An oil tank with walls of 4 mm steel sheet needs a threaded seat for its sight glass. The glass has a G1 thread 12 mm long and seals under a hexagon of 41 mm across flats; the wall has a hole of 34 mm behind it, and the seat is welded on outside. Only the oil's own head presses on it, but it must stay tight while the tank shakes, and the shop needs 30 a year.

A G1 thread has a pitch of 2.3 mm, so the 4 mm wall alone would hold fewer than two turns. The seat adds the missing depth.

It is a plain ring turned from S355 bar, 55 mm across and 16 mm long, threaded G1 right through. The glass uses 12 mm of that, and 4 mm remain, so it seats on its hexagon and never on the end of the thread.

The outside diameter leaves a wall of about 11 mm round the thread. That keeps the heat of the weld at the outer edge away from the thread. It also gives the 41 mm hexagon a full face to seal on, with 7 mm over at the flats. The face is turned in the same clamping as the thread, so the two are square.

The model, in build123d:

```python
"""Tank socket."""

import math
from collections import namedtuple
from functools import cache
from build123d import *

Z = Vector(0, 0, 1)
G1 = (33.25, 2.309)
SOCKET = (55, 16)
COARSE = {5: 0.8, 8: 1.25, 10: 1.5, 12: 1.75, 16: 2, 20: 2.5, 24: 3, 30: 3.5, 36: 4, 48: 5}
POINT = math.tan(math.radians(31))  # rise of a drill's cone
Drilled = namedtuple("Drilled", "at along d depth tap pitch", defaults=(0, 0))  # tap: depth of the thread


def tapped(at, along, d, tap, depth=None, pitch=None):
    pitch = pitch or COARSE[d]
    return Drilled(at, along, d, depth or math.ceil(tap + 3 * pitch), tap, pitch)


def drill_of(hole):
    r, core = hole.d / 2, (hole.d - hole.pitch) / 2
    side = [(r, 0), (r, hole.tap), (core, hole.tap), (core, hole.depth)] if 0 < hole.tap < hole.depth else [(r, 0), (r, hole.depth)]
    half = Face(Wire.make_polygon([(x, 0, z) for x, z in [(0, 0), *side, (0, hole.depth + side[-1][0] * POINT)]]))
    return Plane(origin=hole.at, z_dir=hole.along).location * Solid.revolve(half, 360, Axis.Z)


def ring(outside, inside, h):
    with BuildPart() as piece:
        with BuildSketch():
            Circle(outside / 2)
            if inside:
                Circle(inside / 2, mode=Mode.SUBTRACT)
        extrude(amount=h)
    return piece.part


def unit(solids, cuts=()):
    with BuildPart() as piece:
        for solid in solids:
            add(solid)
        for cut in cuts:
            add(drill_of(cut) if isinstance(cut, Drilled) else cut, mode=Mode.SUBTRACT)
    return piece.part


SOCKET_THREAD = tapped(Z * SOCKET[1], -Z, G1[0], SOCKET[1] + 1, SOCKET[1] + 1, G1[1])


@cache
def make_tank_socket():
    return unit([ring(SOCKET[0], 0, SOCKET[1])], [SOCKET_THREAD])


result = make_tank_socket()
```
